A bought air gripper has two sliding jaws. On each one a finger carries a large plastic pad out to the work.
- The jaw's flat side is 26 wide, with two M4 threads 14 apart across it, 8 mm from the finger's lower end. The jaw ends 16 mm above that lower end.
- The pad is screwed to the finger's outer end, 37 mm from the lower end, by two M5 screws 36 apart. Their line lies 5 mm from the jaw's face. They reach 9 mm into the finger.
- The pad presses with 70 N, its middle 28 mm beyond the finger's end.
- Nothing may stand out of the face opposite the jaw.
- Light enough not to eat into the payload; 3,000 a year.

The pad's screws set the thickness. An M5 thread in the end face needs metal on both sides, and 10 mm leaves 2.5 on each. The screw line then lies in the middle.

Strength is no issue. Where the finger leaves the jaw, the load has a lever of 49 mm: 70 N × 49 mm = 3.4 N m. A section of 54 × 10 has a modulus of 900 mm³, so the stress is 4 MPa.

So it can be a plain block of 6061 aluminium, 54 × 37 × 10, about 51 g with its holes. It is milled from a sawn piece and tumbled, with no shape to pay for.

The two jaw screws sit in counterbores 4.5 deep, which hide an M4 cap head. The M5 threads are 11 deep, 2 more than the screws reach.

The model, in FreeCAD:

```python
"""Gripper finger."""

import FreeCAD as App
import Part
from FreeCAD import Vector

PITCH = {3: 0.5, 4: 0.7, 5: 0.8, 6: 1, 8: 1.25, 10: 1.5, 12: 1.75, 16: 2, 20: 2.5}
CLEAR = {3: 3.4, 4: 4.5, 5: 5.5, 6: 6.6, 8: 9, 10: 11, 12: 13.5, 16: 17.5, 20: 22}
HEAD = {3: 5.5, 4: 7, 5: 8.5, 6: 10, 8: 13, 10: 16, 12: 18, 16: 24, 20: 30}
FINGER = (37, 10, 54)
Y, Z = Vector(0, 1, 0), Vector(0, 0, 1)


def pair(point, pitch):
    return [point + Vector(i * pitch / 2, 0, 0) for i in (-1, 1)]


def drilled(places, z, d, depth):
    """Flat-bottomed holes from their mouths down, against z."""
    return [Part.makeCylinder(d / 2, depth + 1, p + z, z * -1) for p in places]


def tapped(places, z, d, depth):
    core = round(d - PITCH[d], 2)
    core_depth = depth + 2.5 * PITCH[d]
    return drilled(places, z, d, depth) + drilled(places, z, core, core_depth)


def cleared(places, z, screw, depth):
    return drilled(places, z, CLEAR[screw], depth + 1)


def sunk(places, z, screw, depth, head):
    """Counterbored holes for cap screws."""
    sinks = drilled(places, z, HEAD[screw] + (0.5 if screw < 5 else 1), head)
    return sinks + cleared([p - z * head for p in places], z, screw, depth - head)


FINGER_SCREWS = pair(Vector(0, FINGER[1], 8), 14)
PAD_SCREWS = pair(Vector(0, FINGER[1] / 2, FINGER[0]), 36)
jaw_screws = sunk(FINGER_SCREWS, Y, 4, FINGER[1], 4.5)
pad_screws = tapped(PAD_SCREWS, Z, 5, 11)

finger = Part.makeBox(FINGER[2], FINGER[1], FINGER[0], Vector(-FINGER[2] / 2, 0, 0))
for hole in jaw_screws + pad_screws:
    finger = finger.cut(hole)

result = finger.removeSplitter()
Part.show(result)
```
